Background: a satellite's battery hangs under a deck that can fall to -50 C. Its cells must stay near 15 C and at one temperature. This part holds them.

Positions are from the centre of the face toward the deck, x along the battery.

- 22 sleeved cells, 33 mm across and 91 mm long, 230 g each, both poles on the lid.
- Fixing: M5 screws at x ±122, y ±50 mm, in insulating bushes whose 7.9 mm necks enter from both sides, 3.5 mm each.
- A hood over the poles is held by M4 screws at x ±100, y -15.6 and +46.8 mm.
- A foil heater, 140 x 40 mm, and a 12 x 6 mm temperature sensor beside it are glued to one long side.
- An insulating blanket leaves 266 x 144 mm inside. Its window, 180 x 45 mm, lies over the middle of the long side opposite the heater and lets the block shed the heat of charging.
- Launch: 8 g. A cell's sleeve may chafe through, and one such fault must not short the battery.

Two a year.

One solid piece spreads heat best, and for two a year milling needs no tooling. I cut it from 6061 and leave it bare, except for the long side behind the blanket's window, which must be painted white. Bare metal, with an emittance of 0.1 at most, would radiate only 0.3 W through the window at 15 C; white paint, at 0.85, radiates 2.7 W. Silicone round the cells backs up their sleeves, and since the block sits in insulating bushes, one chafed sleeve shorts nothing.

The cells stand in rows of 6, 5, 6 and 5 at 36 mm pitch. That packs them into 222 x 136 mm and leaves room at the ends of the short rows, where the M4 threads go. The bores are 33.3 mm, so 2.7 mm of metal stands between neighbours and carries heat from cell to cell. They are 56 mm deep over a 4 mm floor: the cells are held for more than half their length, and potted.

The long sides are flat between 16 mm corners, for heater and sensor. Ears 8 mm thick reach out 20 mm at each end. Their 8 mm holes take the bushes' necks, which leave 1 mm between them, so the flanges seat and not the tips.

CAD program (build123d, mm):

```python
"""Battery block. z = 0 is the face toward the deck; z points away from the deck, which is down as the battery hangs."""

import math
from build123d import *

CELL_BORE = 33.3
CELL_STEP = 36
CELL_ROWS = (6, 5, 6, 5)
BLOCK_L, BLOCK_W, BLOCK_H, BLOCK_FLOOR, BLOCK_EAR, BLOCK_EAR_T, BLOCK_SCREW = 222, 136, 60, 4, 20, 8, (122, 50)
HOOD_SCREW_X = 100
HOOD_THREAD = 16
PAD_SEAT = 8
DOWN = (Align.CENTER, Align.CENTER, Align.MAX)


def sin(degrees):
    return math.sin(math.radians(degrees))


def grid(xs, ys):
    return [(x, y) for x in xs for y in ys]


def corners(x, y):
    return grid((-x, x), (-y, y))


def level(z):
    return Plane.XY.offset(z)


def drill(plane, points, d, depth):
    """Holes from the plane inward, in the piece that is being built."""
    with Locations(plane), Locations(*points):
        Cylinder(d / 2, depth, align=DOWN, mode=Mode.SUBTRACT)


CELL_SPOTS = [((k - (count - 1) / 2) * CELL_STEP * (-1) ** row, (row - 1.5) * CELL_STEP * sin(60)) for row, count in enumerate(CELL_ROWS) for k in range(count)]
HOOD_HOLES = grid((-HOOD_SCREW_X, HOOD_SCREW_X), [(row - 1.5) * CELL_STEP * sin(60) for row in (1, 3)])

with BuildPart() as block:
    with BuildSketch():
        RectangleRounded(BLOCK_L + 2 * BLOCK_EAR, BLOCK_W, 8)
    extrude(amount=BLOCK_EAR_T)
    with BuildSketch():
        RectangleRounded(BLOCK_L, BLOCK_W, 16)
    extrude(amount=BLOCK_H)
    drill(level(BLOCK_H), CELL_SPOTS, CELL_BORE, BLOCK_H - BLOCK_FLOOR)
    drill(level(BLOCK_H), HOOD_HOLES, 4, HOOD_THREAD)
    drill(level(BLOCK_EAR_T), corners(*BLOCK_SCREW), PAD_SEAT, BLOCK_EAR_T)

result = block.part
```
